A pipe gripper is built between two level plates 60.4 mm apart; this is the upper one. Datum is the pipe's axis. Two jaws turn on M10 bolts 95 mm back and 52 mm to each side. A 144 mm wide back bar, from 315 to 345 mm, takes two more M10 bolts, 38 mm to each side. Between the jaws slides a tongue whose bronze key, 14 mm wide and 80 mm long, stands 4.8 mm above this plate's inner face. The key's middle moves from 109 to 136 mm, and the plate must guide it sideways. A 50 mm wide actuator rises through the plate's level from 275 mm back. Beside the plate, in its own level, 24 mm wide links move about lines 100 mm off centre. The gripper takes 1,500 N in any direction, outdoors. Twenty a year.

The plate is bolted structure and slideway in one. I cut it by laser from 10 mm S355, then mill the groove and drill the four 10.2 mm bolt holes in one set-up, so the key runs true to the jaws.

The groove is 14.1 mm wide and 5 mm deep, which gives the key 0.1 mm sideways and 0.2 mm above. Its straight part is 109 mm long, for an 80 mm key that moves 27 mm. Half of the thickness remains above it.

The outline follows the neighbours. It draws in to 62 mm from the centre line, which leaves 26 mm to the links in mid position. At the rear a 52 mm wide slot, open at the back, lets the plate pass round the actuator.

That slot leaves two arms, 39 mm wide at the narrowest and 43 mm at the back bar. With 1,500 N down at the pipe, each plate takes about half and bends between jaw bolts and bar, 220 mm apart: 750 × 110 / 1,450 = 57 MPa in the arms. The couple between the plates adds some 5 MPa.

The model, in CadQuery:

```python
"""Gripper top."""

from math import acos, atan2, cos, hypot, sin
import cadquery as cq

GRIP_T = 10
GRIP_HOLE = 10.2
JAW_PIVOT = (95, 52)
JAW_STROKE = (-13, 14)
SLIDE_KEY = (14, 14, 80)
SLIDE_X = 122
SLIDE_GROOVE = 5
SLIDE_PLAY = 0.1
BACK_X, BACK_T, BACK_W, BACK_BOLT = 315, 30, 144, 38
JAW_DRIVE_X = (195, 275, BACK_X)
JAW_DRIVE_W = 50


def tangent_outline(circles):
    """Outline drawn anticlockwise round circles (x, y, r); r is negative in a hollow."""
    runs = []
    for (ax, ay, ar), (bx, by, br) in zip(circles, circles[1:] + circles[:1]):
        out = atan2(by - ay, bx - ax) - acos((ar - br) / hypot(bx - ax, by - ay))
        runs.append(((ax + ar * cos(out), ay + ar * sin(out)), (bx + br * cos(out), by + br * sin(out))))
    outline = cq.Workplane("XY").moveTo(*runs[0][0])
    for (_, end), (after, _) in zip(runs, runs[1:] + runs[:1]):
        outline = outline.lineTo(*end).tangentArcPoint(after, relative=False)
    return outline.close()


GRIP_BOLTS = [(x, s * y) for x, y in (JAW_PIVOT, (BACK_X + BACK_T / 2, BACK_BOLT)) for s in (-1, 1)]
SLIDE_SLOT = (*SLIDE_KEY[:2], SLIDE_KEY[2] + SLIDE_KEY[0])
SLIDE_WAY, SLIDE_WAY_X = (SLIDE_KEY[0] + SLIDE_PLAY, SLIDE_GROOVE, SLIDE_SLOT[2] + JAW_STROKE[1] - JAW_STROKE[0] + 2), SLIDE_X + sum(JAW_STROKE) / 2


def gripper_plate():
    """Its inner face, with the groove for the tongue's key, is on top."""
    back, (x, y) = BACK_X + BACK_T, JAW_PIVOT
    return (
        tangent_outline([(x, -y, 21), (150, -102, -40), (250, -102, -40), (back - 8, 8 - BACK_W / 2, 8), (back - 8, BACK_W / 2 - 8, 8), (250, 102, -40), (150, 102, -40), (x, y, 21), (73, 0, 18)])
        .extrude(GRIP_T / 2, both=True)
        .faces(">Z").workplane(origin=(0, 0, 0))
        .pushPoints(GRIP_BOLTS)
        .hole(GRIP_HOLE)
        .faces(">Z").workplane(origin=(SLIDE_WAY_X, 0, 0))
        .slot2D(SLIDE_WAY[2], SLIDE_WAY[0])
        .cutBlind(-SLIDE_GROOVE)
    )


drive_opening = (
    cq.Workplane("XY")
    .box(100, JAW_DRIVE_W + 2, 2 * GRIP_T)
    .edges("|Z").fillet(1)
    .translate((JAW_DRIVE_X[1] + 49, 0, 0))
)

result = gripper_plate().cut(drive_opening)
```
